Between a robot's elbow and its wrist, a straight member has to join two sockets on one axis, whose faces stand 121.25 mm apart. Each socket is 54 mm in bore and 7 mm deep in a 63 mm round end, with eight countersunk holes for radial M2.5 × 8 screws, 3.85 mm inside its mouth and 45° apart from 22.5°; the screw tips reach in to a radius of 22.6 mm. Three 1.4 mm leads run through the middle, bending reaches 30 N m with 10 N m of twist, and 1,500 are built a year.

Bending, twist and a free middle for the leads all suit a tube. It is turned from 6061-T6, with the radial threads drilled and tapped afterwards.

The screws set the wall. A 45 mm bore leaves 4.5 mm in the spigots, so each M2.5 has about 4.4 mm of thread and its tip stays out of the bore. The same bore runs straight through, and the body is 54 mm outside.

Through the ring of threads, 30 N m gives about 4 MPa. Along the body it bends the tube by only 0.014°, so strength and stiffness both have ample reserve.

Each spigot is 53.96 mm across and 6.7 mm long. It stops 0.3 mm short of the socket's floor, so the shoulder seats first. The ends flare to 63 mm to meet the sockets flush, and rounded corners lead the flare into the body.

The model, in CadQuery:

```python
"""Forearm tube."""

import cadquery as cq

FOREARM = 213.25
SLIP = 0.04  # on the diameter of spigots and bonded seats
LEAD_IN = 0.5
PORT_STEP = 0.5  # the port is this much slimmer than the barrel
SOCKET_WALL = 5
RING_LIP = 0.8


class Size:
    """One size of joint module."""

    def __init__(s, radius, port, band, socket, spigot_wall, coupling_screw):
        s.radius = radius
        s.port = port  # from the joint's axis to the port's face
        s.band = band  # width of the rubber ring that covers a socket's screws
        s.socket = socket  # depth of the coupling
        s.spigot_wall = spigot_wall
        s.coupling_screw = coupling_screw
        s.port_r = s.radius - PORT_STEP
        s.spigot_r = s.radius - SOCKET_WALL


SMALL = Size(radius=32, port=45, band=6.1, socket=7, spigot_wall=4.5, coupling_screw=(2.5, 8))
COUPLING_SCREWS = 8  # in each socket
FOREARM_FLARE = (4, 9)
CORNER_PORT = 47
FOREARM_TUBE_D = 54
FOREARM_TUBE_LONG = FOREARM - CORNER_PORT - SMALL.port


def spigot_profile(s):
    """A tube's spigot, from its tip to its shoulder at z = 0."""
    r, tip = s.spigot_r - SLIP / 2, -s.socket + 0.3
    return [(r - LEAD_IN, tip), (r, tip + LEAD_IN), (r, 0), (s.port_r, 0)]


def tube_outside(s, d, long, flare):
    """A tube with a flare and a spigot at each end; its shoulders are at z = 0 and z = long."""
    end = [*spigot_profile(s), (s.port_r, flare[0]), (d / 2, flare[1])]
    return [*end, *[(r, long - z) for r, z in reversed(end)]]


def flare_edges(body, z):
    """The circles at height z above either shoulder."""
    heights = (z, FOREARM_TUBE_LONG - z)
    return body.edges("%CIRCLE").filter(lambda e: any(abs(e.Center().z - h) < 1e-3 for h in heights))


outside = tube_outside(SMALL, FOREARM_TUBE_D, FOREARM_TUBE_LONG, FOREARM_FLARE)
bore_r = SMALL.spigot_r - SMALL.spigot_wall
inside = [(bore_r, outside[-1][1]), (bore_r, outside[0][1])]

tube = cq.Workplane("XZ").polyline(outside + inside).close().revolve(360, (0, 0, 0), (0, 1, 0))
tube = flare_edges(tube, FOREARM_FLARE[0]).fillet(4)
tube = flare_edges(tube, FOREARM_FLARE[1]).fillet(6)

# Radial threads of the spigots
thread = (
    cq.Workplane("YZ")
    .workplane(offset=bore_r - 1)
    .circle(SMALL.coupling_screw[0] / 2)
    .extrude(SMALL.spigot_wall + 1.5)
)
thread_z = -RING_LIP - SMALL.band / 2
step = 360 / COUPLING_SCREWS
for z in (thread_z, FOREARM_TUBE_LONG - thread_z):
    for k in range(COUPLING_SCREWS):
        tube = tube.cut(thread.rotate((0, 0, 0), (0, 0, 1), (k + 0.5) * step).translate((0, 0, z)))

result = tube
```
